Design the outermost of three nested shafts in a robot's forearm. It links a belt pulley to the first wrist gear. All positions run forwards from the rear face of its rear bearing.

- Housing bearings, 60 × 78 × 10: at 0 to 10 and 641 to 651 mm.
- Pulley: bore 60, from −32 to 0 mm, 8 × 5 × 18 mm key; it must not slide off rearwards.
- Bearings inside the shaft, outside diameter 52, width 7: at −38 to −31 and 644 to 651 mm. They carry a 43 mm shaft.
- Another drive's shaft, 50 mm thick, crosses at right angles at 134 mm; the two axes are 55 mm apart.
- Front end at 682 mm: a sleeve with internal spline, module 1, 58 teeth, engages 14 mm.
- 29 Nm peak, 3,580 rpm.
- Needed: 1,500 a year.

The crossing shaft is the tight spot. It leaves 30 mm from this shaft's axis, and the body, 64 mm thick, would run into it by 2 mm. So the shaft has a waist of 57 mm diameter, 32 mm long, which passes with 1.5 mm to spare and still has 4 mm of wall.

Elsewhere the 64 mm body gives the housing bearings 2 mm shoulders, and the 49 mm bore clears the inner shaft by 3 mm. The bore opens to 52 mm at each end for the inner bearings.

Load is small: at the neck behind the spline, 55.4 mm outside and 52 inside, 29 Nm gives 4 MPa. Both ends are turned and bored on drawn 42CrMo4 tube, the keyseat is milled and the spline hobbed. One circlip groove holds the pulley against the rear bearing.

The part in build123d (millimetres):

```python
"""A4 shaft. Z runs forwards; z = 0 is where the crossing shaft passes, 134 mm ahead of the rear bearing's rear face."""

import math
from collections import namedtuple
from build123d import *

PITCH = {3: 0.5, 4: 0.7, 5: 0.8, 6: 1, 8: 1.25, 10: 1.5, 12: 1.75, 14: 1.5, 16: 2, 18: 1.5, 20: 1.5, 24: 3, 30: 1, 32: 1.5}  # thread pitches; M14, M18, M20, M30, M32: fine
KEYS = {14: (5, 5, 3), 17: (5, 5, 3), 24: (8, 7, 4), 30: (6, 4, 2.5), 32: (10, 8, 5), 40: (8, 5, 3), 60: (8, 5, 3)}  # DIN 6885, the low form on tubes: width, height, depth in the shaft
SHAFT_CLIPS = {17: (16.2, 1, 21, 3.8), 40: (37.5, 1.75, 47, 6), 60: (57, 2, 69, 7.4)}  # DIN 471: groove, thickness, outside, lugs
BEARINGS = {"6203": (17, 40, 12), "3006": (30, 55, 19), "3903": (17, 30, 10), "61903": (17, 30, 7), "61808": (40, 52, 7), "61812": (60, 78, 10), "61818": (90, 115, 13)}  # ISO 15
CHAMFER = 0.5
LEAD_ANGLE, MILLED_LEAD_ANGLE = 20, 30  # of the lead-ins that seals pass over, DIN 3760 and ISO 5597
PLAY = 0.04  # off the shaft of a slip or running fit
TIGHT = 0.016  # on the shaft of a bearing seat, or off its bore
BACKLASH = 0.15
BULKHEAD_X, FRONT_BULKHEAD_X = -134, 517
A4_PULLEY_X = -166
COUPLING_X = 549
SPLINE_MODULE = 1
SPLINE_L = 14
SPLINE_NECK = 11
X, Y, Z = Vector(1, 0, 0), Vector(0, 1, 0), Vector(0, 0, 1)


def facing(point, way, across=None):
    """The plane of a face at point that looks toward way."""
    return Plane(point, across or (Y if abs(way.X) > 0.99 else X), way)


def polar(r, angle):
    return r * math.cos(math.radians(angle)), r * math.sin(math.radians(angle))


def corners(w, h, x=0):
    return [(x + a * w / 2, b * h / 2) for a, b in ((1, 1), (-1, 1), (-1, -1), (1, -1))]


def polygon(points):
    return Face(Wire.make_polygon(points))


def profile(points):
    """A half section (radius, height) to revolve about Z."""
    return Plane.XZ * polygon(points)


def outline(circles, grow=0):
    """The tangent outline round circles (x, y, r), anticlockwise; a negative r is a hollow."""
    circles = [(Vector(x, y), r + grow) for x, y, r in circles]
    pairs = list(zip(circles, circles[1:] + circles[:1]))
    normals = [math.degrees(math.atan2((b - a).Y, (b - a).X) - math.acos((r - s) / (b - a).length)) for (a, r), (b, s) in pairs]
    edges = []
    for k, ((a, r), (b, s)) in enumerate(pairs):
        sweep = (normals[k] - normals[k - 1]) % 360 - 360 * (r < 0)
        edges.append(Edge.make_three_point_arc(*(a + Vector(polar(r, normals[k - 1] + sweep * f)) for f in (0, 0.5, 1))))
        edges.append(Edge.make_line(a + Vector(polar(r, normals[k])), b + Vector(polar(s, normals[k]))))
    return Face(Wire(edges))


def annulus(inside, outside, z0, z1):
    return profile([(inside / 2, z0), (outside / 2, z0), (outside / 2, z1), (inside / 2, z1)])


Round = namedtuple("Round", "start outside inside grooves recesses leads", defaults=((), (), (), ()))


def contour(start, steps, sign=1, leads=()):
    """The (radius, z) corners of a row of steps, every sharp edge chamfered; sign is -1 in a bore."""
    points, z0 = [], start
    for k, (d, z1) in enumerate(steps):
        r = d / 2
        drop = [sign * (d - steps[j][0]) / 2 if 0 <= j < len(steps) else CHAMFER for j in (k - 1, k + 1)]
        rises = [next((rise for size, at, rise in leads if at == z and abs(size - d) <= CHAMFER), 0) for z in (z0, z1)]
        (a, run_a), (b, run_b) = ((rise, round(rise / math.tan(math.radians(LEAD_ANGLE)), 1)) if rise else [min(max(v, 0), CHAMFER)] * 2 for v, rise in zip(drop, rises))
        points += [(r - sign * a, z0), (r, z0 + run_a)] if a else [(r, z0)]
        points += [(r, z1 - run_b), (r - sign * b, z1)] if b else [(r, z1)]
        z0 = z1
    return [p for p, q in zip(points, [(-1, 0), *points]) if math.dist(p, q) > 1e-6]


def turn(piece):
    end = piece.outside[-1][1]
    bore = contour(piece.start, piece.inside, -1, piece.leads) if piece.inside else [(0, piece.start), (0, end)]
    revolve(profile(contour(piece.start, piece.outside, 1, piece.leads) + bore[::-1]), Axis.Z)
    for root, z0, z1 in piece.grooves:
        revolve(annulus(root, root + 20, z0, z1), Axis.Z, mode=Mode.SUBTRACT)
    for root, z0, z1 in piece.recesses:
        revolve(annulus(0, root, z0, z1), Axis.Z, mode=Mode.SUBTRACT)


def clip_groove(table, d, z, way):
    """The groove of a circlip that bears at z and lies toward way, against the groove's far flank."""
    root, thickness, *_ = table[d]
    return (root, *sorted((z - way * 0.1, z + way * thickness)))


def mouth(cut):
    """Width and depth of a bore's chamfer."""
    return (cut.lead, cut.lead / math.tan(math.radians(MILLED_LEAD_ANGLE))) if cut.lead else (CHAMFER, CHAMFER)


def pilot_hole(cut):
    """Diameter and full depth of the hole that is drilled first."""
    if cut.kind == "tap":
        return cut.d - PITCH[cut.d], cut.depth + 2 * PITCH[cut.d]
    return (cut.d - 0.3, cut.depth + 1) if cut.kind == "ream" else (cut.d, cut.depth)


def drill_point(d):
    return d / 2 * math.tan(math.radians(20)) if d <= 25 else 0


def cutter(cut):
    if cut.kind == "skim":
        return Solid.extrude(polygon(corners(*cut.d)), Z * (cut.depth + 1))
    r = cut.d / 2
    if cut.kind in ("face", "sink"):
        points = [(0, cut.depth + 1), (r, cut.depth + 1), (r, 0), (0, 0)]
    elif cut.kind in ("bore", "lead"):
        points = [(0, 0), (r + mouth(cut)[0], 0), (r, -mouth(cut)[1]), (r, -cut.depth), (0, -cut.depth)]
    else:
        d, depth = pilot_hole(cut)
        points = [(0, 0), (r, 0), (r, -cut.depth), *([(d / 2, -cut.depth), (d / 2, -depth)] if d < cut.d else []), (0, -depth - drill_point(d) * (depth > d))]
    return Solid.revolve(profile(points), 360, Axis.Z)


def machine(cuts):
    for cut in cuts:
        tool = cutter(cut)
        add([cut.plane.location * Pos(*spot) * tool for spot in cut.spots], mode=Mode.SUBTRACT, clean=False)


def keyseat(d, z, length, under=0):
    """The closed seat of a key on the +X side of a shaft along Z."""
    width, depth = KEYS[d][0] - under, KEYS[d][2]
    shape = outline([((width - length) / 2, 0, width / 2), ((length - width) / 2, 0, width / 2)])
    extrude(facing((d / 2 - depth, 0, z), X, Z) * shape, depth + 1, X, mode=Mode.SUBTRACT)


def half_tooth(module, teeth, r, backlash=BACKLASH):
    """Half the angle of a 20 degree involute tooth at radius r."""
    involute = lambda a: math.tan(a) - a
    pitch_r, pressure = module * teeth / 2, math.radians(20)
    flank = math.acos(min(pitch_r * math.cos(pressure) / r, 1))
    return math.degrees((math.pi * module / 2 - backlash) / (2 * pitch_r) + involute(pressure) - involute(flank))


def spur(module, teeth, addendum=1, backlash=BACKLASH):
    root, tip = module * (teeth / 2 + addendum - 2.25), module * (teeth / 2 + addendum)
    flank = [(r, half_tooth(module, teeth, r, backlash)) for r in (root + (tip - root) * k / 6 for k in range(7))]
    edges = []
    for at in (360 * k / teeth for k in range(teeth)):
        up, down = [polar(r, at - a) for r, a in flank], [polar(r, at + a) for r, a in flank[::-1]]
        edges += [Edge.make_spline([Vector(p) for p in up]), Edge.make_three_point_arc(up[-1], polar(tip, at), down[0]), Edge.make_spline([Vector(p) for p in down]),
                  Edge.make_three_point_arc(down[-1], polar(root, at + 180 / teeth), polar(root, at + 360 / teeth - flank[0][1]))]
    return Face(Wire(edges))


def spline_teeth(d):
    return round(d / SPLINE_MODULE) - 2


def spline_neck(d, end, way):
    """The groove in which the hob runs out, behind the spline on a shaft's end that looks toward way."""
    return (d - 4.6 * SPLINE_MODULE, *sorted((end - way * SPLINE_L, end - way * (SPLINE_L + SPLINE_NECK))))


def spline(d, end, way):
    gaps = Face(Wire.make_circle(d / 2 + 1), [spur(SPLINE_MODULE, spline_teeth(d)).outer_wire()])
    extrude(Pos(0, 0, end) * gaps, SPLINE_L, Z * -way, mode=Mode.SUBTRACT)


THIN_W, A4_BEARING_W = BEARINGS["61808"][2], BEARINGS["61812"][2]
SHAFT_END = COUPLING_X - 1
A4_START = A4_PULLEY_X - 6
A4_SPLINE, A5_SPLINE, A6_SPLINE = ((d, SHAFT_END, 1) for d in (60, 40, 17))
A4_CLIPS = [(60, A4_PULLEY_X, -1)]
A4_WAIST = (57, -16, 16)  # diameter, from, to: the crossing shaft passes here
A4_KEY = (60, A4_PULLEY_X + 15, 18)
A4_SHAFT = Round(A4_START, [(60 - PLAY, BULKHEAD_X), (60 + TIGHT, BULKHEAD_X + A4_BEARING_W), (64, FRONT_BULKHEAD_X - A4_BEARING_W), (60 + TIGHT, FRONT_BULKHEAD_X), (60 - PLAY, SHAFT_END)],
                 [(52, A4_START + THIN_W), (49, FRONT_BULKHEAD_X - THIN_W - 0.3), (52, SHAFT_END)], [*(clip_groove(SHAFT_CLIPS, *c) for c in A4_CLIPS), spline_neck(*A4_SPLINE), A4_WAIST])
piece = A4_SHAFT
cuts = ()
keys = [A4_KEY]
splines = [A4_SPLINE]

with BuildPart() as part:
    turn(piece)
    machine(cuts)
    for key in keys:
        keyseat(*key)
    for end in splines:
        spline(*end)

result = part.part
```
